Half of a robot's bending joint, this part joins a square face at z = 0 to an axis along y at z = 47.6 mm, and passes 2.9 N m in a step and 6.9 N m if the servo stalls. The face has M2 screws 38.6 mm out on x and y, and at the x corners M2x16 screws from above must reach 9.2 mm below z = 0; the servo's horn lies against y = 29 with M2 screws 14 mm from the axis, to both sides and below, and an idler pin with a collar 15 mm across its flats ends at y = -25, held by an M3 screw. Beside each of the face's screw places a 4.8 mm magnet, 42.4 mm out and 6.1 mm to one side, stands 0.6 mm above z = 0 and locates the part. The other half swings ±90° between y = -23.5 and 24, sweeping 20 mm round the axis up to y = 18 and 15 mm beyond, and fills the space past the 45° planes; a domed key of 35.8 mm radius and 9 mm height must turn under the part, three wires rise through its middle, and 12 are made a year.

Twelve a year of a hollow, curved piece means printing. I use PLA and stand it on its feet, with supports under the arches.

Four legs rise from the screw corners to a saddle with two cheeks. The flanks keep inside the 45° planes. The vault leaves room for the key and opens upward for the wires.

The horn cheek is 4.4 mm thick and takes 4 mm brass inserts. Its three screws don't share the torque equally, as their centre lies 4.7 mm below the axis: at stall each side screw, 14.76 mm from that centre, carries 6.9 × 0.01476 / (2 × 0.01476² + 0.00933²) = 195 N, and the lower one, 9.33 mm from it, 123 N. That torque must get from one cheek into the side legs, so the saddle isn't level: it rises from z = 23 mm at its middle to 28 mm at the horn cheek, where the swinging half is slimmer. Blends of 4 mm lead into both cheeks.

The idler cheek is 5 mm thick, with a 1 mm pocket that holds the pin's flats while its screw is tightened. Spot faces at z = 6.8 mm put the long screws' tips at the asked depth.

CAD program (build123d, mm):

```python
"""Elbow fork."""

import math
from build123d import *

PITCH = 101.6
HALF = PITCH / 2
PLY = 1.6  # board and overlay alike
FACE = 2 * PLY
MAGNET_R, MAGNET_Y = 42.4, 6.1
PILOT_D, PILOT_H = 5.1, 1  # notch by which a piece inside a face is located on the sunk magnets
SCREW_R, SCREW_NOTCH = 38.6, 4.2
M2_MEDIUM = 2.4
M2_INSERT = 3
CORNERS = (0, 90, 180, 270)
X_CORNERS = CORNERS[::2]
HORN_HUB = 8.6
HORN_SCREW_R = 14
INNER_SHOULDER = 16.6
ELBOW = HALF  # from the face's far side, at z = -3.2, to the axis
PIVOT = ELBOW - FACE
FOOT_R, FOOT_W, FOOT_H = 41.8, 7, 5.2  # FOOT_W is a half width
LOCK_SEAT = 6.8  # height of the spot face on each side foot, from which a lock screw goes down into a wrist
CHEEK_Y, CHEEK_R, IDLER_CHEEK_T, HORN_CHEEK_T = 29, 13, 5, 4.4
IDLER_CHEEK_W, HORN_CHEEK_W, SADDLE_Z = 16, 18, 23  # half widths at the root; height of the saddle between the cheeks
SADDLE_RISE, SADDLE_R = 5, 4  # from its middle the saddle rises to the horn cheek, whose torque it takes into the side legs; blend at both cheeks
FEET = (FOOT_H, *3 * (FOOT_R, FOOT_W))
FORK_ROWS = [(*FEET, 2), (12, 35, 7, 38.5, 10, 38.5, 10.5, 3.5), (19.5, 26.5, 8.5, 34, 13.5, 34, 15, 3), (28, 19, 17, CHEEK_Y, IDLER_CHEEK_W, CHEEK_Y, HORN_CHEEK_W, 0.2)]
FORK_ROOM = [(-1, 34, 34), (5, 32, 33), (12, 25.5, 29), (19.5, 16.5, 24.5), (29, 10, 22)]  # z and half axes of the vault inside
FORK_EYE = (14.8, 23.2)  # where the vault opens in the saddle
KEY_ROOM = [(36.5, 0), (36.5, 2), (33.4, 5.1), (27, 7.1), (19, 8.8), (9, 9.7)]  # radius and height of the room for the key under the part
FORK_ARCH = (20, 15.5)
OVAL_Z, OVAL = 15.5, (4.8, 7)
PIN_COLLAR_D = INNER_SHOULDER
PIN_FLATS = 15
PIN_POCKET, PIN_HEAD_SINK = 1, 1.7  # its collar slides into a pocket of the cheek, which holds the flats while the screw is driven


def polar(r, angle):
    return r * math.cos(math.radians(angle)), r * math.sin(math.radians(angle))


def magnet_spots(hands=(1, -1)):
    """Hand 1 is the sunk magnet of each corner, and -1 the one that stands out."""
    return [Rot(0, 0, a) * Pos(MAGNET_R, hand * MAGNET_Y) for a in CORNERS for hand in hands]


def flank(row):
    """A section of an elbow half: four legs with scooped flanks between them."""
    _, x, wx, back, wb, front, wf, scoop = row
    points = [(x, -wx), (x, wx), (wf, front), (-wf, front), (-x, wx), (-x, -wx), (-wb, -back), (wb, -back)]
    with BuildSketch() as section:
        with BuildLine():
            for k in range(0, 8, 2):
                Line(points[k], points[k + 1])
                SagittaArc(points[k + 1], points[(k + 2) % 8], scoop)
        make_face()
    return section.sketch


def elbow_base(rows, arch):
    """The pyramid of an elbow half on its four feet, with the seats of the face's inserts and of the lock screws, and the room for a key."""
    with BuildPart() as base:
        for row in rows:
            with BuildSketch(Plane.XY.offset(row[0])):
                add(flank(row))
        loft()
        extrude(flank(rows[0]), amount=FOOT_H, dir=(0, 0, 1))
        for a in (45, 135):
            with BuildSketch(Plane.YZ.rotated((0, 0, a))):
                Ellipse(*arch)
            extrude(amount=HALF, both=True, mode=Mode.SUBTRACT)
        with BuildSketch():
            with PolarLocations(SCREW_R, 4):
                Circle(M2_INSERT / 2)
        extrude(amount=5.2, mode=Mode.SUBTRACT)
        with Locations(*[(*polar(SCREW_R, a), PIVOT) for a in X_CORNERS]):
            CounterBoreHole(M2_MEDIUM / 2, SCREW_NOTCH / 2, PIVOT - LOCK_SEAT)
        with BuildSketch():
            with Locations(*magnet_spots()):
                Circle(PILOT_D / 2)
        extrude(amount=PILOT_H, mode=Mode.SUBTRACT)
        with BuildSketch(Plane.XZ):
            Polygon((0, 0), *KEY_ROOM, (0, KEY_ROOM[-1][1]), align=None)
        revolve(axis=Axis.Z, mode=Mode.SUBTRACT)
    return base.part


def fork_screws():
    return [(HORN_SCREW_R, 0), (-HORN_SCREW_R, 0), (0, -HORN_SCREW_R)]


root = FORK_ROWS[-1][0]
idler_in, horn_in = IDLER_CHEEK_T - CHEEK_Y, CHEEK_Y - HORN_CHEEK_T
with BuildPart() as fork:
    add(elbow_base(FORK_ROWS, FORK_ARCH))
    for z, a, b in FORK_ROOM:
        with BuildSketch(Plane.XY.offset(z)):
            Ellipse(a, b)
    loft(mode=Mode.SUBTRACT)
    with Locations((0, horn_in, root)):  # the saddle's blend runs up the horn cheek
        Box(2 * HORN_CHEEK_W, SADDLE_R, SADDLE_R, align=(Align.CENTER, Align.MAX, Align.MIN))
    with BuildSketch():
        Ellipse(*FORK_EYE)
    extrude(amount=PIVOT, mode=Mode.SUBTRACT)
    with BuildSketch(Plane.YZ) as saddle:  # the housing swings in it
        Polygon((idler_in, PIVOT), (idler_in, SADDLE_Z), (0, SADDLE_Z), (horn_in, SADDLE_Z + SADDLE_RISE), (horn_in, PIVOT), align=None)
        fillet(saddle.vertices().sort_by(Axis.Y)[:3], SADDLE_R)
    extrude(amount=HALF, both=True, mode=Mode.SUBTRACT)
    with BuildSketch(Plane.XZ.offset(-idler_in)):  # round idler cheek
        with BuildLine():
            side = Polyline((-CHEEK_R, PIVOT), (-IDLER_CHEEK_W, root), (IDLER_CHEEK_W, root), (CHEEK_R, PIVOT))
            ThreePointArc(side @ 1, (0, PIVOT + CHEEK_R), side @ 0)
        make_face()
    extrude(amount=IDLER_CHEEK_T, dir=(0, -1, 0))
    with BuildSketch(Plane.XZ.offset(-CHEEK_Y)) as cheek:  # square cheek, open round the horn's hub
        with Locations((0, root)):
            Rectangle(2 * HORN_CHEEK_W, PIVOT + 3.5 - root, align=(Align.CENTER, Align.MIN))
        fillet(cheek.vertices().group_by(Axis.Y)[-1], 2)
        with Locations((0, PIVOT + 3)):
            SlotCenterToCenter(6, HORN_HUB + 0.6, rotation=90, mode=Mode.SUBTRACT)
        with Locations(*[(x, PIVOT + z) for x, z in fork_screws()]):
            Circle(M2_INSERT / 2, mode=Mode.SUBTRACT)
    extrude(amount=HORN_CHEEK_T)
    with BuildSketch(Plane.XZ):
        with Locations((0, OVAL_Z)):
            Ellipse(*OVAL)
    extrude(amount=HALF, both=True, mode=Mode.SUBTRACT)
    with BuildSketch(Plane.XZ.offset(-idler_in)):  # the idler pin's pocket, flared toward the tip
        w, end = PIN_FLATS / 2 + 0.1, PIN_COLLAR_D / 2 + 0.1
        with Locations((0, PIVOT)):
            Polygon((w, -end), (w, end), (w + 2, CHEEK_R), (-w - 2, CHEEK_R), (-w, end), (-w, -end), align=None)
    extrude(amount=PIN_POCKET, mode=Mode.SUBTRACT)
    with Locations(Plane.XZ.offset(CHEEK_Y)):
        with Locations((0, PIVOT)):
            CounterBoreHole(1.7, 3.1, PIN_HEAD_SINK, IDLER_CHEEK_T)

result = fork.part
```
